We need the pan that closes the underside of a tracked robot's hull against stones and splashes. Heights are from the floor, lengths from mid-hull, forward positive.

It lies between two 12 mm steel side plates, inner faces 740 mm apart, from −690 to +700. Their lower edges run from 95 high at −690 to 70 at −415, level to +470, then up to 150 at +700. The pan may not hang below them. Flat end covers reach down to 100 at the rear and 150 at the front, and the pan must close against both.

Above it, the track drives' cases come down to 112 between −620 and −480. A gearbox hangs over +480 on the centre line. Its four M6 cap screws, on a 68 mm circle at 45° to the hull, are driven from below. Water that gets in must run out. 40 a year.

The pan carries no load but stray stones, since the side plates run up to 37 mm lower and take any grounding. I laser-cut it from 3 mm S235, which welds straight to the plates, and give it one bend.

The flat part has its upper face at 110 mm, 2 mm under the drives' cases. These sit flat against the side plates, so from −620 to −480 the pan is welded from below only: a 3 mm bead on top would keep them off their seats. Kept flat to the front, it would drop below the rising plate edges from about +576. So it bends at +560 and climbs 50 mm in 138, about 20°, just inside the edge. Its front end is at 160 and its rear underside at 107, so each end cover overlaps it by about 7 mm.

Four 14 mm holes under the gearbox pass the 10 mm screw heads and a key, and they drain the front. A fifth, at −480 on the centre line, drains the rear.

The model, in FreeCAD:

```python
"""Belly."""

import math
import FreeCAD as App
import Part
from FreeCAD import Vector

HULL_Y = 370
NOSE_X = 700
TAIL_X = -690
CHIN_Z = 150
BELLY_Z = 110
COVER_T = 3
COLUMN_X = 480
GEAR_PCD = 68


def polar(r, angle):
    return r * math.cos(math.radians(angle)), r * math.sin(math.radians(angle))


def ring_of(d, count, z=0):
    """Places on a bolt circle, half a step off the x axis."""
    return [Vector(*polar(d / 2, 180 / count + 360 * k / count), z) for k in range(count)]


def drill(shape, places, d, depth):
    """Holes that go down from each place."""
    return shape.cut([Part.makeCylinder(d / 2, depth, at, Vector(0, 0, -1)) for at in places])


y, knee = HULL_Y, NOSE_X - 140
r = 3  # inside radius of the bend
tip = Vector(NOSE_X - 2, -y, CHIN_Z + 10)
angle = math.degrees(math.atan2(tip.z - BELLY_Z, tip.x - knee))
inset = r * math.tan(math.radians(angle / 2))
axis = Vector(knee - inset, -y, BELLY_Z + r)


def around(radius, turn):
    """Point on the bend, turned from straight below its axis."""
    dx, dz = polar(radius, turn - 90)
    return axis + Vector(dx, 0, dz)


dx, dz = polar(COVER_T, angle - 90)
outer_tip = tip + Vector(dx, 0, dz)
inner_tail = Vector(TAIL_X, -y, BELLY_Z)
outer_tail = Vector(TAIL_X, -y, BELLY_Z - COVER_T)
inner = [around(r, turn) for turn in (0, angle / 2, angle)]
outer = [around(r + COVER_T, turn) for turn in (angle, angle / 2, 0)]

profile = Part.Wire([
    Part.LineSegment(inner_tail, inner[0]).toShape(),
    Part.Arc(*inner).toShape(),
    Part.LineSegment(inner[2], tip).toShape(),
    Part.LineSegment(tip, outer_tip).toShape(),
    Part.LineSegment(outer_tip, outer[0]).toShape(),
    Part.Arc(*outer).toShape(),
    Part.LineSegment(outer[2], outer_tail).toShape(),
    Part.LineSegment(outer_tail, inner_tail).toShape(),
])
belly = Part.Face(profile).extrude(Vector(0, 2 * y, 0))

# drains, and the way to the lift motor's screws
places = [Vector(-COLUMN_X, 0, BELLY_Z)] + [Vector(COLUMN_X, 0, 0) + at for at in ring_of(GEAR_PCD, 4, BELLY_Z)]
belly = drill(belly, places, 14, COVER_T)

result = belly
Part.show(result)
```
